Please design the left wall of a steam steriliser's cabinet, 500 mm square outside. Measure from the cabinet's centre and from the floor.

The front sheet turns the corner with a 2 mm outside radius and runs back along the left as a lip. That lip's outer face is 249 left, and it ends 228 forward of centre. The base is 498 square with its skirt from 58 to 103 high. The deck plate's underside is at 811.8, and its skirt is 500 square inside. The back panel lies against the cabinet's rear face and is held by 4.2 tapping screws 238 left, at heights 85, 425 and 765.

An M14 exhaust fitting passes through the wall 216 behind centre, 280 high. Warm air must escape near the top without letting drips in. The wall bears no weight, but is brushed against and wiped. We need 1,500 a year.

With no weight to bear, the wall is 1 mm 304 sheet, punched on a turret and folded once. The bend makes a 22 mm lip along the back, with three 3.3 mm pilot holes for the panel's screws.

The front edge stops 247 mm forward of centre. That keeps it 1 mm clear of the front sheet's corner bend and still leaves 19 mm of overlap on the lip for spot welds. The inner face lies on the base's skirt at 249, so it can be welded there too.

Two columns of nine louvres, each 65 × 8 mm and raised 4, sit around 698 mm high, where warm air gathers. They open downward. The exhaust fitting has a 14.5 mm hole.

Lower and front edges stay within reach of hands and are broken 0.3 mm.

CAD program (CadQuery, mm):

```python
"""Cabinet side. Its lower edge is at z = 0, which lies 55 above the floor."""

import cadquery as cq
from math import radians, sin

CAB, CAB_T, CAB_Z, LAP = 500, 1, 55, 22
DECK_T = 1.2
DECK_Z = 813
EDGE_BREAK = 0.3  # on the sheets' cut edges that a hand meets
HALF = CAB / 2
CAB_H = DECK_Z - 2 * DECK_T - CAB_Z
LOUVRE_L, LOUVRE_W, LOUVRE_H, LOUVRE_PITCH, LOUVRE_COUNT, LOUVRE_Y, LOUVRE_Z = 65, 8, 4, 12.5, 9, 150, 698
BACK_X = HALF - 12
BACK_SCREWS = (30, 370, 710)
PILOT_42 = 3.3
AIR_PORT = (65, 375)
PIPE_R = 238
VENT_Y = PIPE_R * sin(radians(AIR_PORT[0]))
VENT_Z = 280
VENT_HOLE = 14.5


def louvre(outside):
    """A hood on z = 0 that opens toward -y; on the outside its lip is broken."""
    ends = (
        cq.Workplane("XZ")
        .polyline([
            (-LOUVRE_L / 2, 0),
            (LOUVRE_L / 2, 0),
            (LOUVRE_L / 2 - LOUVRE_H, LOUVRE_H),
            (-LOUVRE_L / 2 + LOUVRE_H, LOUVRE_H),
        ])
        .close()
        .extrude(LOUVRE_W, both=True)
    )
    hood = (
        cq.Workplane("YZ")
        .polyline([(-LOUVRE_W / 2, 0), (LOUVRE_W / 2, 0), (-LOUVRE_W / 2, LOUVRE_H)])
        .close()
        .extrude(LOUVRE_L / 2, both=True)
        .intersect(ends)
    )
    if outside:
        hood = hood.faces("<Y").edges("not <Z").chamfer(EDGE_BREAK)
    return hood


def louvres(face, depth, outside):
    """Two columns of louvres, sunk by depth into a face."""
    hood = louvre(outside).val()
    return (
        cq.Workplane(face)
        .workplane(offset=-depth)
        .center(0, LOUVRE_Z - CAB_Z)
        .rarray(2 * LOUVRE_Y, LOUVRE_PITCH, 2, LOUVRE_COUNT)
        .eachpoint(lambda loc: hood.moved(loc), useLocalCoordinates=True)
    )


def louvred(sheet, face):
    """The sheet with two columns of louvres on its outer face."""
    return sheet.union(louvres(face, 0, True)).cut(louvres(face, CAB_T, False))


BACK_FACE = cq.Plane(origin=(0, HALF, 0), xDir=(-1, 0, 0), normal=(0, 1, 0))
LEFT_FACE = cq.Plane(origin=(-HALF, 0, 0), xDir=(0, -1, 0), normal=(-1, 0, 0))


def pierced(sheet, points, d, face, depth=12):
    """The sheet with round holes of diameter d in one face."""
    return sheet.cut(cq.Workplane(face).pushPoints(points).circle(d / 2).extrude(depth / 2, both=True))


# an inside radius of one thickness at the bend
side = (
    cq.Workplane("XY")
    .moveTo(LAP - HALF, HALF)
    .lineTo(2 * CAB_T - HALF, HALF)
    .tangentArcPoint((-HALF, HALF - 2 * CAB_T), relative=False)
    .lineTo(-HALF, 3 * CAB_T - HALF)
    .lineTo(CAB_T - HALF, 3 * CAB_T - HALF)
    .lineTo(CAB_T - HALF, HALF - 2 * CAB_T)
    .tangentArcPoint((2 * CAB_T - HALF, HALF - CAB_T), relative=False)
    .lineTo(LAP - HALF, HALF - CAB_T)
    .close()
    .extrude(CAB_H)
    .edges("<Z or (|Z and <Y)")
    .chamfer(EDGE_BREAK)
)
sheet = pierced(louvred(side, LEFT_FACE), [(-VENT_Y, VENT_Z - CAB_Z)], VENT_HOLE, LEFT_FACE)

result = pierced(sheet, [(BACK_X, z) for z in BACK_SCREWS], PILOT_42, BACK_FACE)
```
